An unattended electrical kiosk in a public place is secured with padlocks. Wherever two door edges, or a door and its frame, meet, one lug stands on each side and the shackle passes through both.

- Datum: the flat outer face of the door or frame, 2.28 mm steel sheet or thicker.
- The lugs of a pair stand parallel, with their middles up to 22 mm apart.
- The padlock has a 12 mm shackle, and its body must hang free of the door.
- Assume someone hauls the door outward with 2 kN.
- On two sides the roof edge hangs 53 mm out; stay behind it.
- Hands and sleeves brush past, so no sharp corners.
- Outdoors for decades. The lug must not come off with tools from outside.
- 960 a year, one pattern for all places.

A flat steel tab, welded on edge, leaves no screw to undo. Symmetry lets one pattern serve left and right, door and frame.

It is 46 mm wide at the weld and stands out 45 mm, 8 mm behind the roof edge. The shackle's hole is 14 mm, 2 mm over the shackle, so two lugs needn't line up exactly. Its centre is 28 mm from the door, which gives the padlock room to hang.

Beyond the hole 10 mm of steel remains. With 4.76 mm plate, 2 kN shears two strips of 10 × 4.76 mm, or 21 MPa. The pull lies in the plane of the plate, where it is stiffest, but the two lugs of a pair stand up to 22 mm apart, and that couple of 44 N m bends them sideways. Shared evenly, 22 N m on a foot of 46 × 4.76 mm makes 127 MPa, and the pull itself adds 9 MPa. S235 steel yields at 235 MPa, so the lugs hold. The outer corners are rounded to 8 mm, and the laser-cut blank is tumbled to take off its edges before it is welded and painted with its neighbour.

CAD program (build123d, mm):

```python
"""Hasp, lying flat: its welded edge is on y = 0, the face of the door or frame, and Y runs outward."""

from build123d import *

PLATE_5 = 4.76
LENGTH = 3000
HASP_OUT = 45
HASP_H = 46


def outline(corners, plane=Plane.XY):
    """A closed outline through corners (u, v), (u, v, radius) or (u, v, -chamfer)."""
    with BuildSketch(plane) as sketch:
        Polygon(*[c[:2] for c in corners], align=None)
        for u, v, size in (c for c in corners if len(c) > 2):
            (fillet if size > 0 else chamfer)(sketch.vertices().sort_by_distance((u, v, 0))[0], abs(size))
    return sketch.sketch


def pattern(sketch, spots, plane):
    return Sketch([plane.location * Pos(*spot) * sketch.face() for spot in spots])


def circles(d, spots=((0, 0),), plane=Plane.XY):
    with BuildSketch() as sketch:
        Circle(d / 2)
    return pattern(sketch.sketch, spots, plane)


def pierce(*sketches, depth=2 * LENGTH):
    """Cuts the sketches through the piece that is being built, or to a depth each side of their planes."""
    for sketch in sketches:
        extrude(Pos(sketch.faces()[0].normal_at() * -depth) * sketch, 2 * depth, mode=Mode.SUBTRACT)


def blank(shape, thick, *holes):
    """A flat piece on z = 0, with its holes."""
    with BuildPart() as plate:
        extrude(shape, thick)
        pierce(*holes)
    return plate.part


result = blank(outline([(-HASP_H / 2, 0), (HASP_H / 2, 0), (HASP_H / 2, HASP_OUT, 8), (-HASP_H / 2, HASP_OUT, 8)]), PLATE_5, circles(14, [(0, HASP_OUT - 17)]))
```
